A ring bent from 3 mm stainless wire is to be held at the edge of an aluminium arm that turns with a disc at up to 30 rpm. The arm is 15 mm thick and has an M8 hole, 14 mm deep, in the middle of that edge, 98 mm from the centre of rotation; the wire's straight stem must cross the hole's axis at right angles, 7 mm above the edge, and be replaceable with a hand tool. The disc's face lies 7.5 mm from the hole's axis, the machine is wiped with disinfectant every day, only the ring's own weight loads the piece, and 200 are needed a year.

With almost no load, the neighbours set the sizes. The disc's face is 7.5 mm from the axis, and the piece has to turn as it is screwed in, so the body is round and 14 mm across: it clears the disc by 0.5 mm.

It is turned in one piece with its M8 stud. The stud is 12 mm long in a 14 mm hole, so the shoulder seats before the tip does, and a relief behind the thread lets it seat flat.

The wire passes through a 3.1 mm cross hole, 7 mm up. An M5 thread comes down from the top and opens into that hole, so a short screw presses straight on the wire. The stem can be slid or turned before it is clamped, and changed without taking the boss off. Stainless 303 cuts freely on the lathe and stands the daily wiping without a coating.

The model, in build123d:

```python
"""Ring boss."""

from collections import namedtuple
from build123d import *

X = Vector(1, 0, 0)
Z = Vector(0, 0, 1)
UP = (Align.CENTER, Align.CENTER, Align.MIN)
PITCH = {3: 0.5, 4: 0.7, 5: 0.8, 6: 1, 8: 1.25}
LEAD, PLAY = 0.3, 0.1
RING_BOSS_D = 14
RING_BOSS_H = 14
RING_PIN_UP = 7
RING_STUD_L = 12
RING_WIRE = 3
Bore = namedtuple("Bore", "at way d depth kind blind mouth pitch")


def drilled(at, way, d, depth, blind=False, mouth=0):
    return Bore(Vector(at), way, d, depth, "drill", blind, mouth, 0)


def tapped(at, way, d, depth, blind=False, pitch=0):
    return Bore(Vector(at), way, d, depth, "tap", blind, d + LEAD, pitch or PITCH[d])


def pilot(hole):
    """Diameter and full depth of the drill that opens a hole."""
    d = hole.d - {"drill": 0, "ream": 0.2, "tap": hole.pitch}[hole.kind]
    return round(d + 0.001, 1), hole.depth + hole.blind * 3 * hole.pitch


def on(at, way=Z):
    """A place whose z axis points the given way."""
    return Location(Plane(at, z_dir=way))


def cut_holes(holes):
    for hole in holes:
        d, depth = pilot(hole)
        with Locations(on(hole.at, hole.way)):
            Cylinder(hole.d / 2, hole.depth, align=UP, mode=Mode.SUBTRACT)
            if hole.mouth:
                Cone(hole.mouth / 2, d / 4, hole.mouth / 2 - d / 4, align=UP, mode=Mode.SUBTRACT)
            if hole.blind:
                Cylinder(d / 2, depth, align=UP, mode=Mode.SUBTRACT)
                with Locations((0, 0, depth)):
                    Cone(d / 2, 0, 0.3 * d, align=UP, mode=Mode.SUBTRACT)


def outline(points, radius=0):
    """A polygon, with its corners rounded."""
    with BuildSketch() as sketch:
        with BuildLine():
            Polyline(points, close=True)
        make_face()
        if radius:
            fillet(sketch.vertices(), radius)
    return sketch.sketch


def half_section(points):
    """The (radius, z) outline of a turned piece."""
    return Plane.XZ * outline(points)


RING_BOSS_HOLES = [tapped((0, 0, RING_BOSS_H), -Z, 5, RING_BOSS_H - RING_PIN_UP + 1, blind=True), drilled((-RING_BOSS_D / 2, 0, RING_PIN_UP), X, RING_WIRE + PLAY, RING_BOSS_D)]


def stud_section(d, length, thread, stud):
    """A round body with a threaded stud under it, and a relief at the shoulder."""
    root, relief = thread / 2 - 0.8 * PITCH[thread], 2 * PITCH[thread]
    return half_section([(0, -stud), (root, -stud), (thread / 2, thread / 2 - root - stud), (thread / 2, -relief), (root, -relief), (root, 0),
                         (d / 2 - LEAD, 0), (d / 2, LEAD), (d / 2, length - LEAD), (d / 2 - LEAD, length), (0, length)])


with BuildPart() as boss:
    revolve(stud_section(RING_BOSS_D, RING_BOSS_H, 8, RING_STUD_L), Axis.Z)
    cut_holes(RING_BOSS_HOLES)

result = boss.part
```
